- Four of these are needed a year, each on the output shaft of a gearmotor that swings a spacecraft's camera platform.
- It drives an aluminium gear of 120 teeth, module 1, 20° pressure angle, at one sixth of its own speed. The axes are 70 mm apart.
- Datum: z = 0 on the lower face of the large gear's teeth, which reach to z = 8.
- The motor shaft comes from above and ends at z = 0. It is 5.98 mm in diameter, with a flat 0.5 mm deep from z = 0 to 16.
- The housing's ceiling is at z = 17.
- Peak torque on this piece is 1.5 N m, in both directions.
- It runs dry in vacuum, and must come off the shaft for service.

A ratio of six to 120 teeth gives 20 teeth, which also suits the 70 mm centre distance and avoids undercut. Each tooth here meets the large gear six times as often as one of that gear's own, so the pinion gets the tougher metal: stainless 303, which also turns and hobs easily. Bare, it would not be fit to run dry in vacuum: stainless galls on aluminium there, and the drive can seize. So its teeth get a bonded film of molybdenum disulphide, about 0.01 mm thick, once they are hobbed. On the pinion's two flanks that takes 0.02 mm of the 0.1 mm by which each tooth is thinned for backlash. The bore and the screw's thread are masked, for the film would fill the 0.02 mm between bore and shaft. The same film on the large gear's teeth is asked of that gear's designer.

At 1.5 N m the tooth force is 1.5/0.010 = 150 N. On an 8 mm face that is about 59 MPa at the root.

The teeth fill z = 0 to 8. A plain 14 mm hub above them, 8 mm long, holds one M3 set screw at z = 12, clear of the mesh and over the shaft's flat. It leaves 1 mm to the ceiling. The hub's wall gives the screw 4 mm of thread. Whether one M3 screw holds the peak torque through many reversals is to be tested.

The part in FreeCAD (millimetres):

```python
"""Scan pinion."""

import math
import FreeCAD as App
import Part
from FreeCAD import Vector

GEAR_MODULE = 1
PINION_TEETH = 20
BACKLASH = 0.1  # off each tooth; the dry film on its two flanks, which isn't drawn, takes 0.02 of it
GEAR_W = 8
SMALL_HUB = (14, 8)
SMALL_SHAFT = 6


def polar(r, degrees):
    return Vector(r * math.cos(math.radians(degrees)), r * math.sin(math.radians(degrees)), 0)


def gear_plan(teeth):
    """Involute teeth of 20 degrees, one of them on +x."""
    pitch_r = GEAR_MODULE * teeth / 2
    base, root, tip = pitch_r * math.cos(math.radians(20)), pitch_r - 1.25 * GEAR_MODULE, pitch_r + GEAR_MODULE

    def involute(r):
        a = math.acos(min(base / r, 1))
        return math.tan(a) - a

    def half(r):
        return math.degrees((math.pi * GEAR_MODULE / 2 - BACKLASH) / (2 * pitch_r) + involute(pitch_r) - involute(r))

    low = max(base, root)
    radii = (low, (low + tip) / 2, tip)
    edges = []
    for k in range(teeth):
        middle = 360 * k / teeth
        rise = [polar(r, middle - half(r)) for r in radii]
        fall = [polar(r, middle + half(r)) for r in reversed(radii)]
        root_start = polar(root, middle + half(low))
        root_end = polar(root, middle + 360 / teeth - half(low))
        if low > root:
            edges.append(Part.makeLine(polar(root, middle - half(low)), rise[0]))
        edges.append(Part.Arc(*rise).toShape())
        edges.append(Part.makeLine(rise[-1], fall[0]))
        edges.append(Part.Arc(*fall).toShape())
        if low > root:
            edges.append(Part.makeLine(fall[-1], root_start))
        edges.append(Part.makeLine(root_start, root_end))
    return Part.Face(Part.Wire(edges))


def small_gear(teeth):
    gear = gear_plan(teeth).extrude(Vector(0, 0, GEAR_W))
    hub = Part.makeCylinder(SMALL_HUB[0] / 2, SMALL_HUB[1], Vector(0, 0, GEAR_W))
    shaft = Part.makeCylinder(SMALL_SHAFT / 2, GEAR_W + SMALL_HUB[1])
    cross_hole = Part.makeCylinder(3 / 2, SMALL_HUB[0], Vector(0, 0, GEAR_W + SMALL_HUB[1] / 2), Vector(1, 0, 0))
    return gear.fuse(hub).removeSplitter().cut(shaft).cut(cross_hole)


result = small_gear(PINION_TEETH)
Part.show(result)
```
